Thin sheet bulges into a suction pad and can touch its metal. Design a lining that prevents this for oily steel sheet from 1 mm thick at up to -75 kPa, without marking it. The lining goes on the flat underside of an aluminium disc, usable to 192 mm across. The sheet comes to rest 3 mm below that face, on a seal that begins 97 mm from the centre. Air leaves through a port, 13.2 mm across and 72 mm from the centre, and must reach it from the whole area. 1,600 pads are built a year.

The mat fills the 3 mm gap: a 1.5 mm sheet of rubber, 190 mm across, with ribs 1.5 mm high. NBR takes the oil, and pressing forms ribs and back in one step. The back is flat, so it can be glued to the disc and is also where the mould parts.

Four ring ribs stand at radii of 12, 36, 60 and 84 mm, each 5 mm wide at its crest and 6 mm at its root, so it leaves the mould easily. The widest free span is 24 - 5 = 19 mm. A 1 mm sheet then sees 0.75 x 0.075 x 19² = 20 MPa, far below yield. The ribs carry about 2.1 kN on 5,390 mm², or 0.4 MPa.

Closed rings would trap air, so eight radial channels, 4 mm wide, cut through all of them. A 14 mm hole clears the port. It falls between the third and fourth ribs, so neither is weakened.

The model, in FreeCAD:

```python
"""Pad mat, the way up it is fitted: the disc's face lies at z = 5, and the ribs point down to z = 2. There they end level with the seal's heel, on which the sheet rests; channels through them lead the air to the port."""

import FreeCAD as App
import Part
from FreeCAD import Vector

DISC_UNDER = 5
HEEL_Z = 2
MAT_D, MAT_T, MAT_PORT = 190, 1.5, 14  # a ribbed mat inside the heel keeps thin sheet flat
MAT_RIBS, MAT_RIB, MAT_CHANNELS, MAT_CHANNEL = (12, 36, 60, 84), (6, 5), 8, 4  # radii; width at root and crest
PORT_R = 72
Z = Vector(0, 0, 1)


root, (wide, narrow) = DISC_UNDER - MAT_T, MAT_RIB
ribs = [point for r in MAT_RIBS for point in ((r - wide / 2, root), (r - narrow / 2, HEEL_Z), (r + narrow / 2, HEEL_Z), (r + wide / 2, root))]
points = [(0, DISC_UNDER), (0, root), *ribs, (MAT_D / 2, root), (MAT_D / 2, DISC_UNDER)]
outline = Part.makePolygon([Vector(x, 0, z) for x, z in points + points[:1]])
mat = Part.Face(outline).revolve(Vector(0, 0, 0), Z, 360)

channel = Part.makeBox(MAT_D / 2, MAT_CHANNEL, root - HEEL_Z, Vector(0, -MAT_CHANNEL / 2, HEEL_Z))
channels = [channel.rotated(Vector(0, 0, 0), Z, i * 360 / MAT_CHANNELS) for i in range(MAT_CHANNELS)]
port = Part.makeCylinder(MAT_PORT / 2, DISC_UNDER, Vector(PORT_R, 0, 0))
mat = mat.cut(channels).cut(port).removeSplitter()

result = mat
Part.show(result)
```
